A cassette of wafers slides into a spinning rotor on its two feet. This upright carries one foot. Measure from the spin axis and the base plate's top face, with x towards the cassette's open side.

- Foot: runs from z = 6 to 149, rests on a face at x = -59.5, and is held sideways by one at y = -35.8. It may enter 2.5 mm off centre.
- Lower end welded to the plate at z = 0.
- Upper end welded to the underside of a ring at z = 165: bore 164 mm with a 0.5 mm chamfer, outside diameter 204 mm. Seat at least 8 mm of its width.
- Speed up to 2,800 rpm; the foot adds 53 N towards -x and 75 N towards -y.
- Rinse water must pass through and drain at the plate; peroxide wipes.
- 200 a year of this hand.

The ring is the awkward neighbour. A 19.05 mm post behind the foot's face reaches only 1 to 6 mm past the ring's chamfered bore. Widening the whole post would add mass at radius, so only the head reaches out: a toe 9.5 mm long, tapering from 4.5 to 2 mm, with a 1.5 mm root radius. The seat becomes 10 to 15 mm wide.

The piece is milled from cold-drawn 316L flat bar at least 41.28 mm wide, which covers fence, post and toe. The material welds and stands water and peroxide. The post is 11.1 mm thick, and its rebate leaves a ledge about 8 mm wide for the foot.

A 3.15 mm fence holds the foot sideways. It begins 17 mm above the plate, so water drains, and runs up to the ring's level. A ramp 8 mm long and 2.4 mm high at its mouth, with a 4 mm chamfer on the shoulder, leads the foot in. Four chamfered 12.7 mm holes let rinse water through the post.

CAD program (build123d, mm):

```python
"""Front foot guide."""

from build123d import *

INCH = 25.4
SPAN = 165  # from disc to ring
BAR_W = 1.25 * INCH
FOOT_T = 7 / 16 * INCH
FENCE_W = INCH / 2
FOOT_FENCE_T = 3.15
POST_W = BAR_W - FENCE_W
DRAIN_GAP = 17  # between disc and fence
NOTCH_R = 2.5  # the cutter's corner in the drain gap
TOE_L = 3 / 8 * INCH  # a foot guide's head reaches out under the ring, for a full seat and a closed weld
TOE_ROOT, TOE_TIP, TOE_R = 4.5, 2, 0.06 * INCH  # its taper and the radius at its root
LEAD_IN = 4  # chamfer at the mouth of the shoulder
RAMP_L, RAMP_H = 8, 2.4
HOLE_D, HOLE_EDGE, HOLE_PITCH = INCH / 2, 0.6, 20
FOOT_HOLES = 4
FOOT_GUIDE = (FOOT_T, FOOT_FENCE_T, FOOT_HOLES, 0, TOE_L)
FRONT_FOOT = (*FOOT_GUIDE, -1)


def guide(thickness, fence_t, holes, gap, toe, hand):
    """Lies on its outer face, from the disc along +x. The shoulder is at y = 0, the post on the side of hand."""
    fence_end = SPAN - gap
    with BuildPart() as bar:
        with BuildSketch() as outline:
            Rectangle(SPAN, POST_W, align=Align.MIN)
            with Locations((DRAIN_GAP, -FENCE_W)):
                Rectangle(fence_end - DRAIN_GAP, FENCE_W, align=Align.MIN)
            fillet([v for v in outline.vertices().group_by(Axis.Y)[1] if 0 < v.X < SPAN], NOTCH_R)
            if toe:
                with Locations((SPAN, POST_W)):
                    Polygon((0, 0), (0, toe), (-TOE_TIP, toe), (-TOE_ROOT, 0), align=None)
                fillet(outline.vertices().sort_by_distance((SPAN - TOE_ROOT, POST_W))[0], TOE_R)
        extrude(amount=thickness)
        with BuildSketch(Plane.XY.offset(fence_t)):  # rebate, flared at its mouth
            Polygon((0, 0), (0, -FENCE_W), (SPAN, -FENCE_W), (SPAN, LEAD_IN), (SPAN - LEAD_IN, 0), align=None)
        extrude(amount=thickness, mode=Mode.SUBTRACT)
        with BuildSketch(Plane.XZ):  # ramp
            with Locations((fence_end - RAMP_L, fence_t)):
                Polygon((0, 0), (1.5 * RAMP_L, -1.5 * RAMP_H), (1.5 * RAMP_L, 0), align=None)
        extrude(amount=FENCE_W, mode=Mode.SUBTRACT)
        with Locations((SPAN / 2, POST_W / 2, thickness)), GridLocations(HOLE_PITCH, 0, holes, 1):
            Hole(HOLE_D / 2)
        chamfer(bar.edges(Select.LAST).filter_by(GeomType.CIRCLE), HOLE_EDGE)
        if hand < 0:
            mirror(about=Plane.XZ, mode=Mode.REPLACE)
    return bar.part


result = guide(*FRONT_FOOT)
```
